Two 6.35 mm stainless rods of a robot's roll cage meet in a T, in one level plane: a cross rod, and a long rod that runs back from its middle. The joint alone would let the T rack when the robot lands on one corner. Design the stay that stiffens one side of it; the same piece turned over serves the other side.

Datum: the crossing of the two centre lines. The cross rod is straight for 50 mm to each side, the long rod for 90 mm to the rear. The stay lies in the same plane and joins both rods, and its joints must keep to the straight lengths.

Take the cage's full 190 N as push or pull along the stay. It is handled with bare hands and used outdoors. 120 a year.

A stay of the same 6.35 mm 304 rod welds to its neighbours without a change of metal or thickness. The load hardly matters: 190 N over 31.7 mm² is 6 MPa.

It runs from 51 mm back on the long rod to 43 mm out on the cross rod. That makes it 66.7 mm between centre lines, at 40° to the long rod. At that angle its joint on the cross rod is 8.3 mm wide and ends at 44.5 mm, inside the straight length.

The rod is mitred on the saw, then each end is notched to a 3.2 mm radius. The neighbours' radius is 3.175 mm, so the notch sits on them almost without a gap and the weld needs little filler. The notches' axes lie in the common plane, so the piece is the same above and below it and, turned over, fits the other side.

CAD program (build123d, mm):

```python
"""Cage brace. Lies along x from the long rod's centre line to the cross rod's, and is notched for both.

The origin is on the long rod's centre line, 51 mm behind the crossing.
"""

from math import atan2, cos, degrees, hypot, radians, sin
from build123d import *

ROD_D = 6.35
BRACE_X, BRACE_Y = 51, 43  # from the crossing: back along the long rod, out along the cross rod
BRACE_L, BRACE_ANGLE = hypot(BRACE_X, BRACE_Y), degrees(atan2(BRACE_Y, BRACE_X))
COPE_R = 3.2  # the notches that fit one rod to the next


def polar(radius, angle):
    return radius * cos(radians(angle)), radius * sin(radians(angle))


COPE_OFFSET = COPE_R - ROD_D / 2

with BuildPart() as brace:
    with BuildSketch(Plane.YZ):
        Circle(ROD_D / 2)
    extrude(amount=BRACE_L)
    for x, angle in ((0, -BRACE_ANGLE), (BRACE_L, -BRACE_ANGLE + 90)):
        end = Plane((x, 0, 0), x_dir=(0, 0, 1), z_dir=(*polar(1, angle), 0))
        with BuildSketch(end):
            with Locations((0, COPE_OFFSET)):
                Circle(COPE_R)
            with Locations((0, -ROD_D / 4)):
                Rectangle(2 * ROD_D, 2 * ROD_D, align=(Align.CENTER, Align.MIN))
        extrude(amount=3 * ROD_D, both=True, mode=Mode.SUBTRACT)

result = brace.part
```
